A rubber sleeve in an air spring rolls between an 88 mm piston and an outer wall. Design that wall. Levels are in mm from the body seat.

- The mean of its bore and the piston's diameter must be at least 100 mm, to carry the load.
- The sleeve's fold leaves the wall anywhere from level 167 to 206.
- Air pressure through the sleeve: 25 bar.
- The sleeve is 2.4 mm thick. Below level 93 it is 112 mm outside, with a 108 mm steel ring inside it from level 82 to 90. Grip it there with 1.7 mm left for the rubber.
- A pleated boot slides outside, 132.6 mm inside. One pleat, at level 77 and 141 mm inside, must be held.
- The space under the boot must breathe.
- Salt spray; as light as possible.
- 30,000 a year.

I start from stock aluminium tube, 128 × 1.5 mm in 5052-H32. Its 125 mm bore gives a mean of 106.5 mm and leaves the boot 2.3 mm all round. Hoop stress is 2.5 × 62.5 / 1.5 = 104 MPa. The alloy resists salt and is ductile enough to roll.

The lower end is rolled in to a waist of 111.4 mm bore over the steel ring, which leaves the rubber its 1.7 mm. A cone leads from there to the full bore at about level 103, well below the fold's travel.

Below the waist the tube flares into a collar of 139 mm at level 77, which sits in the boot's pleat. Four 3 mm vents pass through it at 62.5 mm radius. That is close to the tube's own radius, where rolling hardly stretches the metal; the collar's edge stretches by about 10%.

The top edge, at level 216, leans inward, so that it can't catch a pleat.

CAD program (CadQuery, mm):

```python
"""Guide."""

import math
import cadquery as cq

LOWER_Z = 65
LOWER_PITCH = 12
HOSE_R = 56
GUIDE_R, GUIDE_T, GUIDE_TOP, GUIDE_COLLAR_R, GUIDE_BEND, VENTS, VENT_D = 64, 1.5, 216, 69.5, 3.5, 4, 3
GUIDE_BORE_R, GUIDE_Z = GUIDE_R - GUIDE_T, LOWER_Z + LOWER_PITCH - GUIDE_T / 2  # the collar lies in the second pleat
VENT_AT = GUIDE_BORE_R  # the vents lie on the tube's own radius, where rolling the collar doesn't stretch the metal
WAIST_R, WAIST_TOP, CONE_TOP, TURN_IN = HOSE_R - 0.3, 93, 103, 4  # bore of the guide's waist; its top edge leans in, away from the pleats


def walled(line, wall):
    """The closed profile of an even wall on the left of an open one (on its right, if negative)."""
    points = [cq.Vector(*p[:2]) for p in line]
    normals = [cq.Vector(0, 0, 1).cross(b - a).normalized() for a, b in zip(points, points[1:])]
    back = []
    for corner, point, u, v in zip(line, points, normals[:1] + normals, normals + normals[-1:]):
        p = point + (u + v) * (wall / (1 + u.dot(v)))
        back.append((p.x, p.y, *[r - wall * math.copysign(1, u.cross(v).z) for r in corner[2:]]))
    return line + back[::-1]


def outline(profile):
    """The closed profile on XZ, each corner rounded by its third number; the first corner is sharp."""
    face = cq.Workplane("XZ").moveTo(*profile[0][:2])
    for before, corner, after in zip(profile, profile[1:], profile[2:] + profile[:1]):
        if len(corner) == 2:
            face = face.lineTo(*corner)
            continue
        point, r = cq.Vector(*corner[:2]), corner[2]
        u = (cq.Vector(*before[:2]) - point).normalized()
        v = (cq.Vector(*after[:2]) - point).normalized()
        half = math.acos(u.dot(v)) / 2
        start = point + u * (r / math.tan(half))
        middle = point + (u + v).normalized() * (r / math.sin(half) - r)
        end = point + v * (r / math.tan(half))
        face = face.lineTo(start.x, start.y).threePointArc((middle.x, middle.y), (end.x, end.y))
    return face.close()


def turned(profile):
    return outline(profile).revolve(360, (0, 0, 0), (0, 1, 0))


bore = [(GUIDE_COLLAR_R, GUIDE_Z), (WAIST_R, GUIDE_Z, GUIDE_BEND), (WAIST_R, WAIST_TOP, 10), (GUIDE_BORE_R, CONE_TOP, 10),
        (GUIDE_BORE_R, GUIDE_TOP - TURN_IN, 5), (GUIDE_BORE_R - TURN_IN / 2, GUIDE_TOP - 0.5)]
vents = (
    cq.Workplane("XY", origin=(0, 0, GUIDE_Z))
    .polarArray(VENT_AT, 0, 360, VENTS)
    .circle(VENT_D / 2)
    .extrude(3 * GUIDE_T / 2, both=True)
)
guide = turned(walled(bore, -GUIDE_T)).cut(vents)

result = guide
```
